In two worm gearboxes of a small outdoor robot, the worm's outer bearing, an angular contact type of 15 x 32 x 9 mm, slides into a barrel from its open end and comes to rest with its outer face 9 mm below the mouth. This part closes the barrel, sets the bearing's preload and then holds up to 5.2 kN of worm thrust; it has an M35 x 1.5 thread in the barrel to work with, 9.2 mm deep from the mouth, and must not stand out of it. The worm turns and its end reaches 2 mm beyond the bearing's face, grease must stay in, and 200 are needed each year.

Preload has to be felt and then locked, so the plug is a screw with no head: it is turned in until the bearing's play is gone, and thread locker holds and seals it. At 8.8 mm long it ends 0.2 mm below the mouth.

Only the bearing's outer ring may be touched. A nose ring from 28.5 to 31.8 mm diameter does that. Inside it the face is sunk by 3 mm, which leaves 1 mm to the turning worm's end.

The thread is 7.4 mm long. Taking half of its cylinder as metal, 5.2 kN / (π × 34 × 7.4 / 2) gives about 13 MPa of shear, so 6061 aluminium turned from bar is ample. Two blind holes of 3 mm, on a 22 mm circle, take a pin spanner. They are 3 mm deep and leave 2.8 mm of floor, so the plug stays tight.

The model, in CadQuery:

```python
"""Barrel plug. z = 0 is the bearing's outer face, on which the nose rests; z points outward, and the barrel's mouth is at z = 9."""

import cadquery as cq

PLUG_THREAD = 35
PITCH = 1.5

# The plug bears only on the worm's bearing: it is screwed in until the bearing's play is gone, and set with thread locker.
cap_nose = cq.Workplane("XY").circle((PLUG_THREAD - 3.2) / 2).extrude(1.4).edges("<Z").chamfer(0.3)

cap = (
    cq.Workplane("XY", origin=(0, 0, 1.4))
    .circle(PLUG_THREAD / 2)
    .extrude(8.8 - 1.4)
    .edges("<Z or >Z")
    .chamfer(0.6 * PITCH)
    .union(cap_nose)
    .cut(cq.Workplane("XY").circle(28.5 / 2).extrude(3))
)

cap = (
    cap.faces(">Z")
    .workplane(origin=(0, 0, 0))
    .pushPoints([(22 / 2, 0), (-22 / 2, 0)])
    .hole(3, 3)  # for a pin spanner
)

result = cap
```
